Four of these parts join a flat mounting plate, which carries a button box, to two hinged steel bands round a 48.3 mm upright pipe on a cart; that makes 400 a year. From the pipe's axis, each band has a pair of legs 25 mm high and 1.9 mm thick, pointing at the plate and ending at 53 mm, with outer faces 2.9 mm either side of the centre plane and an M6 bolt through them at 41 mm, and the plate's near face lies at 62 mm with 6.6 mm holes 61 mm to each side. Pipe tolerance lets each leg close by up to 0.8 mm as its band is tightened, and someone may pull the box with 100 N, level with one band.

The foot turns the pull of a narrow leg into a wide stance on the plate. It is an L of 1.9 mm S235, laser-cut, bent once and zinc-plated, 25 mm wide like the band.

The short side lies on the outside of a leg under the band's own bolt, so nothing fills the slit between the legs and the band can still grip. It starts 30 mm from the pipe's axis, clear of the band's round part. The long side lies against the plate and reaches 72 mm out, 11 mm past its bolt.

Both holes are 7.5 mm for M6. With the plate's 6.6 mm holes that gives about 1 mm of shift each way, enough for the leg's 0.8 mm, so the band is tightened first and the plate second.

Half of the 100 N at the plate bolt bends the foot's short side by 50 N x 57 mm / 15 mm³ = 190 MPa, under the steel's 235 MPa. That holds for the full width, beyond the leg's end. At the hole 17.5 mm of width is left, and the foot alone would see 271 MPa; but there the pull presses it against the leg, which is just as thick and takes far more than the seventh of the bending that has to go.

The part in OpenSCAD (millimetres):

```openscad
// Band foot.

$fn = 96;
eps = 0.01;

SHEET = 1.9;
BEND_R = 2;
BAND_W = 25;
BAND_SLIT = 2;
BAND_OUT = BAND_SLIT / 2 + SHEET;  // the outer face of a leg
BAND_LEG = 62;
LEG_BOLT = 41;
BAND_FOOT = 72;
FOOT_BOLT = 61;

LEG_END = LEG_BOLT - 11;
CORNER_R = 3;
BOLT_D = 7.5;

function arc(centre, r, from, to, steps = $fn / 4) =
    [for (i = [0 : steps])
        let (a = from + (to - from) * i / steps)
        centre + r * [cos(a), sin(a)]];

// The section of the bent sheet.
module bent() {
    outer_r = BEND_R + SHEET;
    centre = [BAND_LEG - outer_r, BAND_OUT + outer_r];
    polygon(concat(
        [[LEG_END, BAND_OUT]],
        arc(centre, outer_r, -90, 0),
        [[BAND_LEG, BAND_FOOT], [BAND_LEG - SHEET, BAND_FOOT]],
        arc(centre, BEND_R, 0, -90),
        [[LEG_END, BAND_OUT + SHEET]]
    ));
}

// The waste outside a rounded corner at the origin, through the sheet.
module corner_waste(r) {
    linear_extrude(SHEET + 2 * eps)
        difference() {
            translate([-eps, -eps]) square(r + eps);
            translate([r, r]) circle(r);
        }
}

module foot() {
    difference() {
        linear_extrude(BAND_W, center = true) bent();

        // rounded ends of the leg and the foot
        for (side = [0, 1]) mirror([0, 0, side]) {
            translate([LEG_END, BAND_OUT + SHEET + eps, -BAND_W / 2])
                rotate([90, 0, 0])
                    corner_waste(CORNER_R);
            translate([BAND_LEG - SHEET - eps, BAND_FOOT, -BAND_W / 2])
                rotate([90, 0, 90])
                    mirror([1, 0, 0])
                        corner_waste(CORNER_R);
        }

        // bolt holes
        translate([LEG_BOLT, BAND_OUT + SHEET / 2, 0])
            rotate([90, 0, 0])
                cylinder(d = BOLT_D, h = 2 * SHEET, center = true);
        translate([BAND_LEG - SHEET / 2, FOOT_BOLT, 0])
            rotate([0, 90, 0])
                cylinder(d = BOLT_D, h = 2 * SHEET, center = true);
    }
}

foot();
```
